Under a robotic mower's floating shell, this part links shell and chassis in a bump or a lift. Datum: the height knob's axis, at the ends of the shell's screw bosses; x backward; mm.

- Shell bosses, 3.5 screws: x −55, 15, 76, 120; y ±106.
- Chassis towers: x −4 and 96, y ±80. Each has a 32 mm rubber buffer from 17 to 7 below, a 10 mm pin, and a 30 mm washer 1.5 above. The shell slides 5 fore and aft and turns 1°, then squeezes the buffers by 3.5.
- Knob: 48 across, fixed to the chassis, on a 60 dial 14.5 below.
- Hatch: 6 mm pins at x −78, 9 up, y ±96 to 104, to be kept in; 10 × 3 magnets at x 32, y ±59, 14 up, gap 2.5. Its stays, pairs of 2.1 mm quadrants 8 apart at y ±59, swing about the pins at a radius of 34, through the plate. Their toes, 39.5 behind the pins when the hatch stands open at 95°, need a stop underneath.
- Stop bar: two 7 mm stems, x 115, y ±18, sprung, 4 travel. Buttons at x 115, y ±42; switch at x 62, y −26.

Lifting: 142 N. Outdoors; 10,000 a year.

So many functions in one plane suit a single moulding. It is ASA, for the weather: a 3 mm plate with ribs 9 mm deep below.

Four wells under the plate take the buffers. Each is 10 mm longer than its buffer, which gives the 5 mm of slide either way. The front pair fits closely across and guides the shell; the rear pair is wider, so that the shell can turn by 1° before a wall stops it.

The washers sit 1.5 mm above the plate, so the springs alone carry the shell until someone lifts it. Then the washers catch the wells' roofs. The mower's centre of mass lies just ahead of the front two, so they take the load: 142 N / 2 = 71 N each.

The knob's hole clears the knob by over 9 mm, more than a blow's 8.5 mm.

Ribs keep the hatch's pins seated. The stop bar's guides are 1.2 mm longer across the mower than wide, so a bar pressed at one end rocks and doesn't jam.

The model, in build123d:

```python
"""Hatch tray. The brief's datum, on the knob's axis at the ends of the screw bosses, lies at x = -90, z = 224 here; the axes point the same way."""

import math
from build123d import *

SIDES = (-1, 1)
LEAST_DRAFT = 0.7  # degrees, on ribs, bosses and bores
PILOT_DRAFT = 0.55
HATCH_REAR = 42
HATCH_HALF = 98
HATCH_PIN_X, HATCH_PIN_Z, HATCH_PIN_D = -168, 233, 6
COLLAR_WALL = 2.2
TRAY_Z, TRAY_T = 224, 3
TRAY_FRONT = -166
STAY_R = 34
STAY_REACH = 39.5
STAY_T = 2.1
STAY_PITCH = 8
TRAY_SCREWS = [(x, s * 106) for x in (-145, -75, -14, 30) for s in SIDES]
CATCH_X, CATCH_Y, CATCH_Z = -58, 59, 238
CATCH_GAP = 2.5  # between the magnets, so that about 6 N at a finger lift, at the hatch's rear, opens it
MAGNET_D, MAGNET_T = 10, 3
BAR_FRONT = 7
BAR_X, BAR_STEM_Y, BAR_STEM_D, BAR_STEM_Z = 25, 18, 7, 232
BAR_ROCK = 1.2  # the guides are so much longer than wide, so that a bar pressed at one end rocks and doesn't jam
BUTTON_Y = 42
MAIN_SWITCH_AT = (-28, -26)  # under the hatch
FLOAT, FLOAT_TURN = 5, 1
TOWER_X = (-94, 6)
TOWER_Y = 80
TOWER_Z = 207
TOWER_PIN_D = 10
BUFFER_D = 32
BUFFER_T = 10
BUFFER_GIVE = 3.5
PIN_PLAY = 0.3  # the front pins guide the shell
SWAY = (TOWER_X[1] - TOWER_X[0]) * math.tan(math.radians(FLOAT_TURN))  # each rear buffer ends the turn one way, at its well's outer wall
WELLS = [(TOWER_X[0], TOWER_Y, PIN_PLAY, PIN_PLAY), (TOWER_X[1], TOWER_Y - SWAY, 2 * SWAY, SWAY + 1)]  # x, y, and the play beside buffer and pin
WELL_WALL = 2.6
CUTTER_X = -90
DIAL_R = 30


def lean(height, angle=LEAST_DRAFT):
    """How far a drafted wall moves over its height."""
    return height * math.tan(math.radians(angle))


def peg(x, y, z0, z1, d, draft=LEAST_DRAFT):
    """A round boss or hole of diameter d at z0, which narrows toward z1 (widens, with a negative draft)."""
    plane, h = Plane((x, y, z0), z_dir=(0, 0, z1 - z0)), abs(z1 - z0)
    return Solid.make_cone(d / 2, d / 2 - lean(h, draft), h, plane) if draft else Solid.make_cylinder(d / 2, h, plane)


def rib(a, b, root, tip, t, draft=LEAST_DRAFT):
    """A drafted rib from a to b, t thick at the height root."""
    way = (Vector(b) - Vector(a)).normalized()
    side, slim = Vector(-way.Y, way.X), lean(abs(tip - root), draft)
    ends = lambda z, less: Wire.make_polygon([Vector(p) + way * e * less + side * s * (t / 2 - less) + Vector(0, 0, z) for p, e, s in ((a, 1, 1), (a, 1, -1), (b, -1, -1), (b, -1, 1))])
    return Solid.make_loft([ends(root, 0), ends(tip, slim)], True)


def between(*faces):
    """The drafted body through outlines that lie one above the other."""
    return Solid.make_loft([f.outer_wire() for f in faces], True)


def oblong(length, width, radius, z=0, grow=0, x=0):
    with BuildSketch() as sketch:
        RectangleRounded(length + 2 * grow, width + 2 * grow, radius + grow)
    return Pos(x, 0, z) * sketch.face()


def magnet_pocket(x, y, face, far, sunk=0):
    """A seat for a magnet in the end of a cored boss."""
    floor = face + math.copysign(MAGNET_T + sunk, far - face)
    return [peg(x, y, floor, face, MAGNET_D + 0.1, -PILOT_DRAFT if sunk else 0), peg(x, y, floor, far, MAGNET_D - 1)]


def slot(x, y, z, d, play):
    """The room in which a round of diameter d floats."""
    return Pos(x, y) * oblong(d + 2 * FLOAT, d + 2 * play, d / 2 - 0.01, z)


def drafted(outline, height, angle):
    """An outline drawn up (or down, with a negative height), narrowing as it goes."""
    return extrude(outline, abs(height), dir=(0, 0, math.copysign(1, height)), taper=angle, mode=Mode.PRIVATE)


under, pin_y, bore, beam = TRAY_Z - TRAY_T, HATCH_HALF + 3.5, BAR_STEM_D + 0.25, HATCH_PIN_X + STAY_REACH + 2.8
edge, brim = TRAY_SCREWS[1][1] + 6, TOWER_Z + 2
with BuildPart() as tray:
    with BuildSketch(Plane.XY.offset(under)) as plate:
        with Locations((HATCH_PIN_X - 8, 0)):
            Rectangle(HATCH_REAR + COLLAR_WALL - HATCH_PIN_X + 8, 2 * edge, align=(Align.MIN, Align.CENTER))
        fillet(plate.vertices(), 4)
        with Locations((TRAY_FRONT, 0)):  # the hatch's nose swings down here, and rain runs off
            RectangleRounded(30, 2 * HATCH_HALF - 1, 1, align=(Align.MAX, Align.CENTER), mode=Mode.SUBTRACT)
        with Locations((CUTTER_X, 0)):
            Circle(DIAL_R + FLOAT + 4, mode=Mode.SUBTRACT)
        with Locations((beam + 1.8, 0)):
            Rectangle(20, 2 * DIAL_R, align=(Align.MAX, Align.CENTER))
        with Locations(*[(HATCH_PIN_X + STAY_R + 1, s * CATCH_Y) for s in SIDES]):
            Rectangle(2 * STAY_R, STAY_PITCH + STAY_T + 2, align=(Align.MAX, Align.CENTER), mode=Mode.SUBTRACT)
        with Locations(*[(BAR_X, s * BUTTON_Y) for s in SIDES]):
            Circle(10.5, mode=Mode.SUBTRACT)
        with Locations(MAIN_SWITCH_AT):
            Circle(12, mode=Mode.SUBTRACT)
        with Locations(*TRAY_SCREWS):
            Circle(2, mode=Mode.SUBTRACT)
    extrude(amount=TRAY_T)
    for s in SIDES:
        add(rib((HATCH_PIN_X, s * (pin_y - 2.6)), (HATCH_PIN_X, s * (pin_y + 2.6)), TRAY_Z, HATCH_PIN_Z - HATCH_PIN_D / 2 - 0.1, 4))  # keeps the hatch's pin
        add(peg(CATCH_X, s * CATCH_Y, TRAY_Z, CATCH_Z, MAGNET_D + 5))
        add(magnet_pocket(CATCH_X, s * CATCH_Y, CATCH_Z, TRAY_Z, CATCH_GAP), mode=Mode.SUBTRACT)
        y, seat = s * BAR_STEM_Y, BAR_STEM_Z + TRAY_T  # the stop bar's spring seat and guide
        add([peg(BAR_X, y, TRAY_Z, seat, 17.5), peg(BAR_X, y, seat, seat + 11, BAR_STEM_D + 4.8)])
        guide = [oblong(bore, bore + BAR_ROCK, bore / 2 - 0.01, z, lean(z - BAR_STEM_Z, PILOT_DRAFT)) for z in (BAR_STEM_Z, seat + 11)]
        add([peg(BAR_X, y, under, BAR_STEM_Z, 12.5), Pos(BAR_X, y) * between(*guide)], mode=Mode.SUBTRACT)
        add(rib((HATCH_PIN_X - 7, s * (edge - 1.4)), (HATCH_REAR - 2, s * (edge - 1.4)), under, under - 9, 2.4))
        add([rib((TRAY_FRONT + 6, s * CATCH_Y + y), (beam + 8, s * CATCH_Y + y), TRAY_Z, TRAY_Z + 8, 2.4) for y in (-STAY_PITCH, STAY_PITCH)])
        add(rib((TRAY_FRONT + 12, s * 42), (BAR_FRONT - 4, s * 42), TRAY_Z, TRAY_Z + 6, 2))
    add([rib((x, 2 - edge), (x, edge - 2), under, under - 9, 2.8) for x in (beam, BAR_FRONT - 1)])  # the first takes the stays' toes
    # Wells for the buffers. The towers' washers bear on their roofs, beside the screws, when the mower is lifted by its shell
    for x, out, play, pin_play in WELLS:
        for y in (-out, out):
            add(drafted(slot(x, y, under, BUFFER_D + 2 * WELL_WALL, play), brim - under, LEAST_DRAFT))
            add(rib((x + 8, y), (x + 8, math.copysign(edge - 2, y)), under, under - 9, 2.4))
            add(drafted(slot(x, y, brim, BUFFER_D + 2 * lean(BUFFER_T), play), under - brim, LEAST_DRAFT), mode=Mode.SUBTRACT)
            extrude(Pos(x, math.copysign(TOWER_Y, y)) * oblong(TOWER_PIN_D + 2 * (FLOAT + BUFFER_GIVE) + 1, TOWER_PIN_D + 2 * pin_play, TOWER_PIN_D / 2, under), TRAY_T, mode=Mode.SUBTRACT)

result = tray.part
```
